Inside a sealed wall box, one plate carries the electrical equipment and goes in from the front, ready wired; 4,000 are needed a year. Measured from the middle of the housing's lower edge (x right, y up), it bolts flat on the back over M4 studs at (±104, 232), (-100, 74) and (100, 120), and holds a rail on M4 studs at (±75, 180), a sensor on M4 studs at (-102, 100) and (-50, 100), a circuit board on pressed standoffs at x = -30 and 60, y = 59 and 113, and four clinched tie mounts for 8 x 2 slots. It must pass the box's front opening, which spans x = ±112 and y = 30 to 256, a connector holder that reaches in to x = 80 below y = 102, a cable anchor up to y = 56 at the left, as far as x = -63, and wall-screw washers 16 across at (±103, 247) and (±40, 40); cables of 17 mm at (33, 245) and 5.5 mm at (16, 31) and (67, 31) come straight out of the back and need tying 22 mm in front of it. Their grommets have flanges 38 and 21 across, 2.5 high on the back; the supply cable's also has a neck 24 across, up to 7.5 high.

The outline follows from going in last. The lower right corner is cut back to x = 77, 3 mm clear of the connector holder. The lower left edge stands at y = 62, above the anchor, and a notch at the top leaves the supply cable's grommet free. Top and bottom edges at y = 238 and 52 keep off the washers of the wall screws.

Sheet of 1.5 mm galvanised steel is enough for about a kilogram of devices and holds pressed studs and standoffs. It lies in a dry box, so it needs no further coating. Laser cutting gives the holes to size for pressing.

Three tabs, 10 wide, are folded from the plate's own edges, which saves separate brackets. Each rises in two 45-degree bends until its face lies along its cable. Notches at 22 mm keep the tie from sliding, and the tip leans 30 degrees away so that its cut edge does not rub the jacket.

The model, in FreeCAD:

```python
"""Carrier."""

import math
import FreeCAD as App
import Part
from FreeCAD import Vector

STEEL = 1.5
SUPPLY_AT = (33, 245)
SUPPLY_D = 17
CLAMPS_AT = (16, 31)
ETHERNET_AT = (67, 31)
DATA_D = 5.5
CLINCH_HOLE = 5.4
M4_CLEAR = 4.8
CARRIER_FOOT, CARRIER_NOTCH = 52, 218
CARRIER = [(-110, 62), (-56, 62), (-56, CARRIER_FOOT), (77, CARRIER_FOOT), (77, 108), (110, 108), (110, 238), (56, 238),
           (56, CARRIER_NOTCH), (10, CARRIER_NOTCH), (10, 238), (-110, 238)]
TIE_TAB_W, TIE_TAB_H, TIE_TAB_RAMP, TIE_NOTCH, TIE_Z = 10, 29, 14, (2, 5), 22  # a tab rises over each grommet, and its cable is tied to it
TIE_FLARE, TIE_FLARE_ANGLE = 7, 30
TRUNK_Y = 129
BRANCH_X = -42
TIE_MOUNT = (8, 2, 4.6)
TIE_MOUNTS = {"left": App.Placement(Vector(-31, TRUNK_Y, 0), App.Rotation()),
              "middle": App.Placement(Vector(34, TRUNK_Y, 0), App.Rotation()),
              "right": App.Placement(Vector(88, TRUNK_Y, 0), App.Rotation()),
              "pilot": App.Placement(Vector(BRANCH_X, 114, 0), App.Rotation(Vector(0, 0, 1), 90))}
CARRIER_STUDS = [(-104, 232), (104, 232), (-100, 74), (100, 120)]  # beside the wires, so that the carrier goes in ready wired
RAIL_Y = 180
RAIL_STUD_X = 75
SENSOR_AT = (-76, 100)
SENSOR_PITCH = 52
CONTROLLER_AT = (15, 86)
CONTROLLER_HOLES = (90, 54)


def rounded(corners, radii):
    """Face of a polygon with a radius at each corner, 0 for a sharp one."""
    arcs, ends = [], []
    for i, (p, r) in enumerate(zip(corners, radii)):
        u = (corners[i - 1] - p).normalize()
        v = (corners[(i + 1) % len(corners)] - p).normalize()
        half = u.getAngle(v) / 2
        start, end = p + u * (r / math.tan(half)), p + v * (r / math.tan(half))
        middle = p + (u + v).normalize() * (r / math.sin(half) - r)
        arcs.append([Part.Arc(start, middle, end).toShape()] if r else [])
        ends.append((start, end))
    edges = []
    for i, arc in enumerate(arcs):
        edges += arc + [Part.LineSegment(ends[i][1], ends[(i + 1) % len(ends)][0]).toShape()]
    return Part.Face(Part.Wire(edges))


def folded(corners, t):
    """Section, in the YZ plane, of a bent sheet whose middle line has these corners."""
    points = [Vector(0, y, z) for y, z in corners]
    ways = [(b - a).normalize() for a, b in zip(points, points[1:])]
    turns = list(zip(ways[:1] + ways, ways + ways[-1:]))
    sides, radii = {}, {}
    for side in (1, -1):
        sides[side] = [p + Vector(0, -u.z - v.z, u.y + v.y) * (side * t / 2 / (1 + u.dot(v))) for p, (u, v) in zip(points, turns)]
        radii[side] = [0] + [t if side * u.cross(v).x > 0 else 2 * t for u, v in turns[1:-1]] + [0]
    return rounded(sides[1] + sides[-1][::-1], radii[1] + radii[-1][::-1])


def slope(length, lean):
    return length * math.tan(math.radians(lean))


def holes(deep, *groups):
    """Through holes in a wall, each group a diameter and its places."""
    return [Part.makeCylinder(d / 2, deep, Vector(x, y, 0)) for d, places in groups for x, y in places]


def about(middle, pitch):
    return [(middle[0] + i * pitch[0] / 2, middle[1] + j * pitch[1] / 2) for i in (-1, 1) for j in (-1, 1)]


RAIL_STUDS = [(x, RAIL_Y) for x in (-RAIL_STUD_X, RAIL_STUD_X)]
SENSOR_STUDS = [(SENSOR_AT[0] + i * SENSOR_PITCH / 2, SENSOR_AT[1]) for i in (-1, 1)]
STANDOFFS = about(CONTROLLER_AT, CONTROLLER_HOLES)


def tie_tab(reach):
    """Bent up from an edge at y = 0, until its face lies on a cable's jacket; notches keep the tie on, and the cut tip leans away."""
    m, upright = STEEL / 2, reach - STEEL / 2
    tip = (upright - slope(TIE_FLARE, TIE_FLARE_ANGLE), TIE_TAB_H + TIE_FLARE)
    section = folded([(0, m), (upright - TIE_TAB_RAMP, m), (upright, m + TIE_TAB_RAMP), (upright, TIE_TAB_H), tip], STEEL)
    tab = section.translated(Vector(-TIE_TAB_W / 2, 0, 0)).extrude(Vector(TIE_TAB_W, 0, 0))
    w, h = TIE_NOTCH[0], TIE_NOTCH[1] / 2
    for x in (-TIE_TAB_W / 2, TIE_TAB_W / 2):
        corners = [Vector(x + i * w, 0, TIE_Z + j * h) for i, j in ((-1, -1), (1, -1), (1, 1), (-1, 1))]
        tab = tab.cut(rounded(corners, [1] * 4).extrude(Vector(0, reach, 0)))
    tip_edges = [e for e in tab.Edges if abs(e.CenterOfMass.z - tip[1]) < 0.01 and abs(e.Length - STEEL) < 0.01]
    return tab.makeFillet(2, tip_edges)


carrier = rounded([Vector(x, y, 0) for x, y in CARRIER], [3] * len(CARRIER)).extrude(Vector(0, 0, STEEL))

supply_tab = tie_tab(SUPPLY_AT[1] - SUPPLY_D / 2 - CARRIER_NOTCH)
tabs = [supply_tab.translated(Vector(SUPPLY_AT[0], CARRIER_NOTCH, 0))]
for x, y in (CLAMPS_AT, ETHERNET_AT):
    place = App.Placement(Vector(x, CARRIER_FOOT, 0), App.Rotation(Vector(0, 0, 1), 180))
    tabs.append(tie_tab(CARRIER_FOOT - DATA_D / 2 - y).transformed(place.toMatrix()))
carrier = carrier.multiFuse(tabs).removeSplitter()

carrier = carrier.cut(holes(STEEL, (M4_CLEAR, CARRIER_STUDS), (4, RAIL_STUDS + SENSOR_STUDS), (CLINCH_HOLE, STANDOFFS)))
mount = Part.makeBox(*TIE_MOUNT, Vector(-TIE_MOUNT[0] / 2, -TIE_MOUNT[1] / 2, 0))
carrier = carrier.cut([mount.transformed(place.toMatrix()) for place in TIE_MOUNTS.values()])

result = carrier
Part.show(result)
```
